A permanent-magnet rotor has a core 88 mm long, built of 44 equal layers, and this is one layer; 880,000 are needed a year. It sits on a ground shaft seat of 28.03 mm, through which 19.11 N m must pass at peak, and carries ten flat-bottomed magnets, evenly spaced, 12.5 mm wide and 3.5 mm thick, whose outer faces lie on a 50 mm circle. The magnets' flux, which is steady in the core, returns through it from pole to pole.

Steady flux causes next to no iron loss, so plain DC01 serves and a layer can be 2 mm thick. At this number the plates come from a progressive die.

Ten flats lie 21.5 mm from the centre: the magnets' 25 mm outer radius less their 3.5 mm. Between each two flats a nib 0.8 mm high stops the magnets sideways, with 0.1 mm of play on each side. Gluing then needs no jig for the spacing.

The bore is punched under size, and one stroke of a broach brings a whole bonded pack to 28 H7. Shrunk onto the 28.03 mm seat, it holds far more than 19.11 N m without a keyway, which would unbalance the rotor.

From bore to flat there are 7.5 mm of steel for the returning flux. Five 3 mm holes lie under the middle of every second magnet, where that flux parts to both sides.

The part in CadQuery (millimetres):

```python
"""Rotor lamination."""

from math import cos, radians, sin
import cadquery as cq

ROTOR_SHEET = 2
POLES = 10
MAGNET_W = 12.5
CORE_FLAT = 21.5
CORE_BORE = 28
NIB_H = 0.8
CORE_HOLES, CORE_HOLE_D, CORE_HOLE_PCD = 5, 3, 35


def polar(radius, angle, across=0):
    """The point at that radius and angle, shifted sideways by across."""
    c, s = cos(radians(angle)), sin(radians(angle))
    return (radius * c - across * s, radius * s + across * c)


def core_corners():
    """Ten flats for the magnets, with a locating nib between each two."""
    w = MAGNET_W / 2 + 0.1
    seat = [(CORE_FLAT + NIB_H, -w), (CORE_FLAT, -w), (CORE_FLAT, w), (CORE_FLAT + NIB_H, w)]
    return [polar(r, k * 360 / POLES, v) for k in range(POLES) for r, v in seat]


result = (
    cq.Workplane("XY")
    .polyline(core_corners())
    .close()
    .extrude(ROTOR_SHEET)
    .faces(">Z")
    .workplane(origin=(0, 0, 0))
    .hole(CORE_BORE)
    .polarArray(CORE_HOLE_PCD / 2, 0, 360, CORE_HOLES)
    .hole(CORE_HOLE_D)
)
```
